Each suspension arm and idler crank of a tracked robot swings on a fixed 25 mm pin and must be kept from sliding off its end. The pin has an M6 thread, 12 mm deep, in its end face; 0.3 mm inside that face lies the 35 mm flange of the arm's bush, in a 40 mm hub, while a turning wheel passes 9.2 mm outside it and, at the tightest station, the track runs 28 mm from the pin's axis. Half of the robot's 4.9 kN may slide sideways on one wheel, which at a friction of 0.6 pulls the arm outward with 1.5 kN, in mud and water; the yearly need is 1,200.

A plain disc held by one central screw is enough. It bears on the pin's end, not on the bush, so tightening the screw leaves the arm its 0.3 mm of play.

The disc is 44 mm across. That covers the 35 mm flange with 4.5 mm to spare all round and the hub by 2 mm, yet leaves 6 mm to the track. At 6 mm thick it stands 3.2 mm clear of the wheel. The screw is countersunk for that reason: a raised head would use up the gap.

The 1.5 kN pull puts 1,500 / 20.1 = 75 MPa in the M6 screw. The disc itself is loaded close to the pin's edge and bends little, so mild steel S235 serves. It is laser cut from plate, then drilled and countersunk.

CAD program (build123d, mm):

```python
"""Pivot cap."""

from collections import namedtuple
from build123d import *

DOWN = (0, 0, -1)
ON_BASE = (Align.CENTER, Align.CENTER, Align.MIN)
CLEAR = {3: 3.4, 4: 4.5, 5: 5.5, 6: 6.6, 8: 9, 10: 11}
Bore = namedtuple("Bore", "at along d depth through tap pitch thread sink ream flat", defaults=(False, 0, 0, 0, 0, False, False))


def drilled(points, along, d, depth, through=True, **more):
    return [Bore(p, along, d, depth, through, **more) for p in points]


def countersunk(points, along, m, depth):
    return drilled(points, along, CLEAR[m], depth, sink=2.24 * m)


PIVOT_CAP = (44, 6)
PIVOT_CAP_HOLES = countersunk([(0, 0, PIVOT_CAP[1])], DOWN, 6, PIVOT_CAP[1])


def drill(holes):
    """Cuts listed holes into the piece that is being built; threads are plain, at their major diameter."""
    cutters = []
    for hole in holes:
        mouth = Plane(hole.at, z_dir=hole.along)
        cutters.append(Solid.make_cylinder(hole.d / 2, hole.depth + 0.5, mouth.offset(-0.5)))
        if hole.tap:
            cutters.append(Solid.make_cylinder(hole.tap / 2, hole.thread + 0.5, mouth.offset(-0.5)))
        if hole.sink:
            cutters.append(Solid.make_cone(hole.sink / 2 + 0.5, 1, hole.sink / 2 - 0.5, mouth.offset(-0.5)))
    add(cutters, mode=Mode.SUBTRACT)


size = PIVOT_CAP
holes = PIVOT_CAP_HOLES

with BuildPart() as disc:
    Cylinder(size[0] / 2, size[1], align=ON_BASE)
    drill(holes)

result = disc.part
```
